Please design the link between the lever and the catch of a quick-release band clamp, 8,000 a year.

On the lever it pivots in two 2.8 mm holes, one in each cheek. The cheeks are 1 mm thick and 14 mm apart over their outsides, and the space between them is free at the holes. The lever's own pivot pin stands 1.9 mm proud of each cheek. On the catch it drops into a pair of open notches, 2.8 mm wide, in a channel 10 mm wide. With the lever shut, the holes' axis and the notches' seat are 59.2 mm apart, and the link must be in tension there. It has to straddle the lever as that swings open through 122 degrees.

The tension is up to 100 N. It must go on without any separate fastener, and come out of the notches by hand. The workshop can be damp.

With no fastener allowed, the link has to spring into the lever. A rectangle of 2.5 mm wire does this: its two ends turn inwards, 5 mm apart, and snap into the cheeks from outside.

Spreading the ends over the 14 mm lever moves each leg 4.5 mm. With the crossbar bending too, that takes about 600 MPa, at which mild steel would stay open. So the wire is spring-hard 301 stainless, which also needs no plating against damp.

The legs are 22 mm apart on centres, which leaves 2.7 mm of air beside each cheek and 0.8 beside the pivot pin. All four bends have a 5 mm radius, and the crossbar keeps 12 mm of straight for the 10 mm channel. At 100 N it bends with about 210 MPa.

The loop is 58.8 mm long, 0.4 less than its seat. The wire's play takes up about half of that: up to 0.15 in the holes and 0.08 in the slanted notches. This leaves 0.2 to pull, which keeps the loop in tension with the lever shut. A loop of 59.0 mm could lie slack there, as the play takes up all of its 0.2.

CAD program (FreeCAD, mm):

```python
"""Wire loop."""

import FreeCAD as App
import Part
from FreeCAD import Vector
from math import cos, radians, sin

BAND_R = 152.3
BAND_T = 0.6
CATCH_ANGLE = 26.5
TOOTH_SLANT = 45
LOOP_D, LOOP_W, LOOP_H, LOOP_AT, LOOP_PRELOAD = 2.5, 22, 6.25, (14, 5.6), 0.52  # LOOP_PRELOAD is measured along the slanted notch; it makes the loop 0.4 shorter than its seat, and the wire's play takes up half of that


def polar(r, angle):
    return Vector(r * cos(radians(angle)), r * sin(radians(angle)), 0)


def on_band(angle):
    """x along the band, z outward."""
    return App.Placement(
        polar(BAND_R + BAND_T, angle),
        App.Rotation(polar(1, angle + 90), Vector(0, 0, 1), polar(1, angle), "ZXY"),
    )


LOOP_END = (
    on_band(0).inverse()
    * on_band(CATCH_ANGLE)
    * App.Placement(Vector(0, 0, LOOP_H), App.Rotation(Vector(0, 1, 0), -TOOTH_SLANT))
).multVec(Vector(-LOOP_PRELOAD, 0, 0))
LOOP = LOOP_END - Vector(LOOP_AT[0], 0, LOOP_AT[1])

length = LOOP.Length
bend = 2 * LOOP_D


def line(x1, y1, x2, y2):
    return Part.makeLine(Vector(x1, y1, 0), Vector(x2, y2, 0))


def corner(x, y, start):
    """Quarter bend about (x, y), counterclockwise from the start angle."""
    return Part.makeCircle(bend, Vector(x, y, 0), Vector(0, 0, 1), start, start + 90)


path = Part.Wire([
    line(0, -2.5, 0, -LOOP_W / 2 + bend),
    corner(bend, -LOOP_W / 2 + bend, 180),
    line(bend, -LOOP_W / 2, length - bend, -LOOP_W / 2),
    corner(length - bend, -LOOP_W / 2 + bend, 270),
    line(length, -LOOP_W / 2 + bend, length, LOOP_W / 2 - bend),
    corner(length - bend, LOOP_W / 2 - bend, 0),
    line(length - bend, LOOP_W / 2, bend, LOOP_W / 2),
    corner(bend, LOOP_W / 2 - bend, 90),
    line(0, LOOP_W / 2 - bend, 0, 2.5),
])  # its ends spring into the lever's cheeks

profile = Part.Wire([Part.makeCircle(LOOP_D / 2, Vector(0, -2.5, 0), Vector(0, -1, 0))])
result = path.makePipeShell([profile], True, False)
Part.show(result)
```
